Between a folding hinge and a motor pod, an aircraft needs an arm that carries 190 N of lift at the motor's axis. With x = 0 on that axis and x outboard, a hinge sleeve bored 35.3 mm holds the arm from x = -354 to -292, with a 4 mm locating screw at x = -297.5, 41° above the horizontal on the -y side; pod clamps grip a 35 mm diameter from x = -72 to 35, and a cap with a 31.8 mm spigot closes the outer end. A harness 9.3 mm wide and a 6 mm hose run inside, wound at 11 mm radius; the harness leaves upward between x = -69 and -29 through a 17 mm wide slot, the hose leaves downward at x = 0 with a clip 9.6 mm across, and a 4 mm screw from below at x = -32 keeps the pod upright. It works in farm chemicals, 300 a year.

The neighbours fix the outside at 35 mm and the inside at 32 mm, since the cap's spigot needs 0.2 mm of play. What remains is whether a 1.5 mm wall is strong enough.

The worst bending is at the sleeve's mouth, 292 mm from the motor: 190 × 292 / 1,268 mm³ = 44 MPa. In 7075-T6 that leaves a large margin for the holes. The wound lines reach a radius of 15.7 mm, only 0.3 mm inside the 16 mm available. The hinge's locating screw reaches in to a radius of 15.4 mm, so the hose, which needs only 14 mm, must be the line that passes under it.

The piece is drawn tube, sawn to 389 mm. It weighs about 170 g. The cuts follow: a 40 × 17 mm slot on top for the harness, a 13 mm hole below for the hose and its clip, and two 4.2 mm holes for the locating screws. The slot is near the motor, where the bending moment is at most 13 N·m. The harness's live wires pass less than 1 mm from its edges, and if these were sharp, vibration could cut the insulation. They are therefore rounded by 0.5 mm, inside and out, before the tube is anodised. Anodising protects the alloy, which corrodes easily when bare.

The part in build123d (millimetres):

```python
"""Short arm tube."""

import math
from build123d import *

CENTRE_REACH = 380
TUBE_D, TUBE_WALL = 35, 1.5
FOLD_ROLL = 41
TONGUE_L = 88
TONGUE_SEAT = 26
RING_L = 11
CLOCK_HOLE = 4.2
POD_END = 35
POD_CLOCK_X = -32  # a screw's tip in the tube keeps the motor upright
CABLE_SLOT, CABLE_SLOT_W = (-69, -29), 17
SLOT_ROUND = 0.5  # live wires pass close to the slot's edges
NOZZLE_X = 0
NOZZLE_HOLE = 13
ADD, CUT = Mode.ADD, Mode.SUBTRACT
sin = lambda a: math.sin(math.radians(a))
cos = lambda a: math.cos(math.radians(a))


def rounds(axis, d, start, end, *at, mode=ADD):
    """Cylinders along an axis from start to end; at: their other two coordinates, in the order x, y, z."""
    plane = {"x": Plane.YZ, "y": Plane.XZ, "z": Plane.XY}[axis]
    start, end = sorted((-start, -end) if axis == "y" else (start, end))
    with BuildSketch(plane.offset(start)) as plan:
        with Locations(*(at or [(0, 0)])):
            Circle(d / 2)
    extrude(plan.sketch, end - start, mode=mode)


def holes(axis, d, start, end, *at):
    rounds(axis, d, start, end, *at, mode=CUT)


CLOCK_WAY = (0, -cos(FOLD_ROLL), sin(FOLD_ROLL))  # where the clocking screws stand, seen from the arm's axis


def clocking_hole(x):
    with Locations(Plane((x, 0, 0), z_dir=CLOCK_WAY)):
        Cylinder(CLOCK_HOLE / 2, TUBE_D, align=(Align.CENTER, Align.CENTER, Align.MIN), mode=CUT)


def cable_slot():
    with BuildSketch() as slot:
        with Locations((sum(CABLE_SLOT) / 2, 0)):
            SlotOverall(CABLE_SLOT[1] - CABLE_SLOT[0], CABLE_SLOT_W)
    return slot.sketch


reach = CENTRE_REACH

with BuildPart() as part:
    rounds("x", TUBE_D, TONGUE_SEAT - reach, POD_END)
    holes("x", TUBE_D - 2 * TUBE_WALL, -reach, POD_END)
    extrude(cable_slot(), TUBE_D, mode=CUT)
    slot_edges = part.edges().filter_by_position(Axis.X, CABLE_SLOT[0] - 1, CABLE_SLOT[1] + 1)
    fillet(slot_edges.filter_by(Axis.Z, reverse=True), SLOT_ROUND)  # all but the short upright ones within the wall
    holes("z", NOZZLE_HOLE, -TUBE_D, 0, (NOZZLE_X, 0))
    holes("z", CLOCK_HOLE, -TUBE_D, 0, (POD_CLOCK_X, 0))
    clocking_hole(TONGUE_L - RING_L / 2 - reach)

result = part.part
```
